This carriage slides along a sprue picker's beam and carries its upright arm. Datum: the arm's axis at mid-beam. Places are x/y/z in mm: rear, far side, up.

- Shafts 16 mm, along x at y ±85, z 0; four ball bushings 28 × 37, good for 1,180 N each.
- Rail-block seats at x −41, z ±49; M4 on 26 × 26.
- Arm 34 × 46, along z.
- Vertical cylinder, shoulder at 0/46/−68: nose 22, cap 30.
- Absorbers: M20×1.5 at −19/−45/top, M14×1.5 at 7/−45/bottom, M14×1.5 along x at y −88, z −38.
- Switch M12×1 at −19/−45/bottom.
- Kick rod M8, along x at y 0, z 0.
- Brackets, M5: −19.5/−72/50, 3.5/−72/50, −27/−72/−59, −4/−72/−59, −12/72/50, 10/72/50.
- Sensor box, M4: −46/72/−40, 16/72/−40. Line clip, M4: front, y 38, z 56.
- Pitching moment 159 N m; 300 a year.

Bushing spacing comes first. Each shaft takes half of 159 N m, so bushings rated at 1,180 N must stand at least 68 mm apart. The housings reach forward to x −87 and back to 22, which puts the bushings 72 mm apart at 1,100 N each.

The body is a channel round the arm, open to the rear. Its front wall is 12 mm thick at the block seats. Shelves at top and bottom hold the upright absorbers, the switch and the cylinder.

Such a shape, milled from solid, would be mostly chips. It is sand cast in A356, parted in the front wall, with 1 to 1.5 degrees of draft. Only working faces are machined: front and rear, block seats, housing ends, shelves, side pads and the rear absorber's lug.

Each housing is bored 28 mm right through in one line. Retaining compound holds the bushings in their bores, so no shoulders or ring grooves are needed. It goes on thinly, on the outside of the sleeves only, and cures before the shafts go in, to keep it off the balls. An M5 set screw through the housing would bear on the middle of the thin sleeve, over the balls: at only 2 N m it would press with some 2,000 N, which can squeeze the sleeve out of round and make the bushing bind.

CAD program (build123d, mm):

```python
"""Carriage."""

import math
from functools import cache
from typing import NamedTuple
from build123d import *

REAR, FRONT, FAR, NEAR, UP, DOWN = (1, 0, 0), (-1, 0, 0), (0, 1, 0), (0, -1, 0), (0, 0, 1), (0, 0, -1)
BOTH = (-1, 1)
COARSE = {3: 0.5, 4: 0.7, 5: 0.8, 6: 1, 8: 1.25, 10: 1.5, 12: 1.75, 16: 2}
LEAD_IN = 0.5
DRAFT = 1.5
STOCK = 2.5


class Bore(NamedTuple):
    """A hole from its mouth along way. kind: drill, flat (flat floor), tap, ream or bore. sink: a counterbore's diameter and depth."""

    at: tuple
    way: tuple
    d: float
    depth: float
    kind: str = "drill"
    blind: bool = False
    fine: float = 0
    sink: tuple = (0, 0)

    @property
    def pitch(self):
        return self.fine or COARSE[self.d]

    @property
    def core(self):
        return round(round((self.d - self.pitch) / 0.1 + 0.01) * 0.1, 1)

    @property
    def drilled(self):
        return self.depth + (3 * self.pitch if self.kind == "tap" else 1 if self.kind == "ream" else 0) * self.blind

    def point(self, depth):
        return tuple(a + w * depth for a, w in zip(self.at, self.way))

    def reversed(self):
        """The same through hole, from its other mouth."""
        return self._replace(at=self.point(self.depth), way=tuple(-w for w in self.way))


GUIDE_Y = 85
BUSHING = (28, 37)  # LM16UU, two on each shaft, 72 apart: at 1180 N each they bear 170 N m of pitch
NOSE_D = 22
CARRIAGE_FRONT, CARRIAGE_REAR, CARRIAGE_HALF, CARRIAGE_HEIGHT, CARRIAGE_PARTING = -53, 22, 72, 78, -46
CARRIAGE_FLOOR, CARRIAGE_ROOM, CARRIAGE_GAP, HOUSING_R = -39, (63, 65), 26.5, 20
REAR_ABSORBER = (-88, -38)
REAR_LUG_R = 14
REAR_LUG_FACE = 10
HOUSING_FRONT, HOUSING_COLLAR, SPANNER_ROOM = -87, 44, 17  # the housings reach forward between the side profiles
SIDE_PADS = {-1: (-52, 25), 1: (-25, 25)}  # the side faces are machined above and below these heights
BLOCK, BLOCK_HEIGHT, BLOCK_HOLES, BLOCK_Z = (34, 57), 24, 26, 49
ARM_SECTION = (34, 46)
ARM_FACE = -ARM_SECTION[0] / 2
BLOCK_SEAT = ARM_FACE - BLOCK_HEIGHT
CYLINDER_Y = 46
CYLINDER_SEAT = -68
DOWN_ABSORBER = (-19, -45)
UP_ABSORBER = (7, -45)
UP_SWITCH = (-19, -45)
CHAIN_X = -8
BRACKET_SCREW_Z = 50
LOCK_SCREW_Z = -59
CHAIN_SCREWS, LOCK_SCREWS, CONDUIT_SCREWS = [CHAIN_X + s * 11.5 for s in BOTH], (-27, -4), (-12, 10)
CARRIAGE_BUSHINGS = [Bore((HOUSING_FRONT, s * GUIDE_Y, 0), REAR, BUSHING[0], CARRIAGE_REAR - HOUSING_FRONT, "bore") for s in BOTH]  # retaining compound holds the bushings; a set screw would squeeze their sleeves
LINE_CLIP_HOLE = Bore((CARRIAGE_FRONT, 38, 56), REAR, 4, 8, "tap", True)
SENSOR_BOX_AT = (-15, CARRIAGE_HALF, -40)
SENSOR_BOX_SCREWS = (-31, 31)
CARRIAGE_BLOCKS = [Bore((CARRIAGE_FRONT, s * BLOCK_HOLES / 2, t * BLOCK_Z + u * BLOCK_HOLES / 2), REAR, 4.5, BLOCK_SEAT - CARRIAGE_FRONT) for t in BOTH for s in BOTH for u in BOTH]
CARRIAGE_FRONT_HOLES = [*CARRIAGE_BUSHINGS, LINE_CLIP_HOLE, *CARRIAGE_BLOCKS, Bore((CARRIAGE_FRONT, 0, 0), REAR, 8, BLOCK_SEAT - CARRIAGE_FRONT, "tap"),
                        Bore((CARRIAGE_FRONT, *REAR_ABSORBER), REAR, 15, 40, "flat", True)]
REAR_ABSORBER_HOLE = Bore((REAR_LUG_FACE, *REAR_ABSORBER), FRONT, 14, 24, "tap", fine=1.5)
CARRIAGE_TOP_HOLES = [Bore((0, CYLINDER_Y, CARRIAGE_HEIGHT), DOWN, 32, CARRIAGE_HEIGHT - CYLINDER_SEAT, "flat", True), Bore((*DOWN_ABSORBER, CARRIAGE_HEIGHT), DOWN, 20, 14, "tap", fine=1.5)]
CARRIAGE_BOTTOM_HOLES = [Bore((0, CYLINDER_Y, -CARRIAGE_HEIGHT), UP, NOSE_D + 0.2, 12), Bore((*UP_ABSORBER, -CARRIAGE_HEIGHT), UP, 14, 14, "tap", fine=1.5),
                         Bore((*UP_SWITCH, -CARRIAGE_HEIGHT), UP, 12, 14, "tap", fine=1)]
CARRIAGE_SIDE_HOLES = [Bore((x, s * CARRIAGE_HALF, z), (0, -s, 0), 5, 10, "tap")
                       for xs, s, z in ((CHAIN_SCREWS, -1, BRACKET_SCREW_Z), (LOCK_SCREWS, -1, LOCK_SCREW_Z), (CONDUIT_SCREWS, 1, BRACKET_SCREW_Z)) for x in xs]
SENSOR_BOX_HOLES = [Bore((SENSOR_BOX_AT[0] + x, *SENSOR_BOX_AT[1:]), NEAR, 4, 10, "tap", x < 0) for x in SENSOR_BOX_SCREWS]
CARRIAGE_HOLES = [*CARRIAGE_FRONT_HOLES, REAR_ABSORBER_HOLE, *CARRIAGE_TOP_HOLES, *CARRIAGE_BOTTOM_HOLES, *CARRIAGE_SIDE_HOLES, *SENSOR_BOX_HOLES]


def outline(*corners):
    """A polygon; a third number rounds that corner."""
    with BuildSketch() as shape:
        Polygon(*[corner[:2] for corner in corners], align=None)
        for u, v, *radius in corners:
            if radius:
                fillet(shape.vertices().sort_by_distance((u, v, 0))[0], radius[0])
    return shape.sketch


def mirrored(*corners):
    """The corners of one half, followed by their mirror images about the first axis' zero."""
    return [*corners, *((-u, *rest) for u, *rest in reversed(corners) if u)]


def disc(d, u=0, v=0):
    with BuildSketch() as shape:
        with Locations((u, v)):
            Circle(d / 2)
    return shape.sketch


def panel(u0, u1, v0, v1, r=0):
    return outline(*[(u, v, r) if r else (u, v) for u, v in ((u0, v0), (u1, v0), (u1, v1), (u0, v1))])


def across(axis, at):
    """The sketch plane across an axis: its coordinates are (y, z), (x, z) or (x, y)."""
    return {"x": Plane.YZ.offset(at), "y": Plane.XZ.offset(-at), "z": Plane.XY.offset(at)}[axis]


def prism(shape, axis, start, end, mode=Mode.ADD, draft=0):
    """Extrudes a sketch along an axis; with draft it narrows from start to end."""
    way = Vector({"x": REAR, "y": FAR, "z": UP}[axis]) * math.copysign(1, end - start)
    if not draft:
        return extrude(across(axis, start) * shape, abs(end - start), way, mode=mode)
    body = Solid.extrude_taper(shape.face(), (0, 0, abs(end - start)), draft)
    body = body if way.dot(across(axis, start).z_dir) > 0 else body.mirror(Plane.XY)
    return add(body.moved(across(axis, start).location), mode=mode)


def block(x, y, z, mode=Mode.ADD):
    return prism(panel(*sorted(x), *sorted(y)), "z", *z, mode)


def drill(*bores):
    tools = []
    for b in bores:
        mouth = Plane(b.at, z_dir=b.way)
        tools.append(Solid.make_cylinder(b.d / 2, b.depth, mouth))
        if b.drilled > b.depth:
            tools.append(Solid.make_cylinder((b.core if b.kind == "tap" else b.d - 0.2) / 2, b.drilled, mouth))
        if b.sink[0]:
            tools.append(Solid.make_cylinder(b.sink[0] / 2, b.sink[1], mouth))
        if b.kind in ("ream", "bore") and b.d > 6:
            tools.append(Solid.make_cone(b.d / 2 + LEAD_IN, b.d / 2, LEAD_IN, mouth))
    add(tools, mode=Mode.SUBTRACT)


@cache
def carriage_pattern():
    """A channel round the arm with a shelf at each corner and a housing on each side, parted in its front wall."""
    y, z = CARRIAGE_HALF + STOCK + 0.7, CARRIAGE_HEIGHT + STOCK + 0.7
    room_y, room_z = CARRIAGE_ROOM
    depth = CARRIAGE_REAR + 2 - CARRIAGE_FLOOR
    grow = depth * math.tan(math.radians(DRAFT))
    quarter = [(CARRIAGE_GAP + grow, z + 10), (CARRIAGE_GAP + grow, room_z + grow, 3), (room_y + grow, room_z + grow, 6)]
    room = outline(*mirrored(*[(u, -v, *r) for u, v, *r in quarter], *reversed(quarter)))
    r, out, low = HOUSING_R + 1, GUIDE_Y + HOUSING_R + 1, REAR_ABSORBER[1] - REAR_LUG_R
    body = outline((y, -z, 5), (y, -r, 3), (out, -r, r - 1), (out, r, r - 1), (y, r, 3), (y, z, 5), (-y, z, 5), (-y, r, 3), (-out, r, r - 1), (2 - out, low, REAR_LUG_R), (-y, low, 3), (-y, -z, 5))
    with BuildPart() as part:
        for end in (CARRIAGE_FRONT - 2, CARRIAGE_REAR + 2):
            prism(body, "x", CARRIAGE_PARTING, end, draft=1)
        prism(room, "x", CARRIAGE_REAR + 2, CARRIAGE_FLOOR, Mode.SUBTRACT, DRAFT)
        fillet([e for e in part.edges() if abs(e.center().X - CARRIAGE_FLOOR) < 0.01 and abs(e.center().Z) < z - 1], 2.5)
        for s in BOTH:
            prism(disc(2 * HOUSING_R, s * GUIDE_Y), "x", CARRIAGE_FRONT, HOUSING_FRONT - 2, draft=1)
    return part.part


def rear_lug_relief():
    """Room for a socket on the rear absorber's lock nut."""
    y, z = (at + SPANNER_ROOM for at in REAR_ABSORBER)
    return outline((-115, z), (y, z, 8), (y, -90), (-115, -90))


def carriage_front():
    """What is machined of the front: all but a collar round each housing."""
    with BuildSketch() as shape:
        add(panel(-120, 120, -90, 90))
        for s in BOTH:
            add(disc(HOUSING_COLLAR, s * GUIDE_Y), mode=Mode.SUBTRACT)
    return shape.sketch


with BuildPart() as part:
    add(carriage_pattern())
    block((HOUSING_FRONT, CARRIAGE_REAR), (-120, 120), (-CARRIAGE_HEIGHT, CARRIAGE_HEIGHT), Mode.INTERSECT)
    prism(carriage_front(), "x", HOUSING_FRONT, CARRIAGE_FRONT, Mode.SUBTRACT)
    block((BLOCK_SEAT, 0), (-BLOCK[0] / 2 - 2, BLOCK[0] / 2 + 2), (-90, 90), Mode.SUBTRACT)
    for s, (low, high) in SIDE_PADS.items():
        for z in ((-90, low), (high, 90)):
            block((-60, 30), (s * CARRIAGE_HALF, s * 120), z, Mode.SUBTRACT)
    prism(rear_lug_relief(), "x", REAR_LUG_FACE, CARRIAGE_REAR, Mode.SUBTRACT)
    drill(*CARRIAGE_HOLES, *(b.reversed() for b in CARRIAGE_BUSHINGS))

result = part.part
```
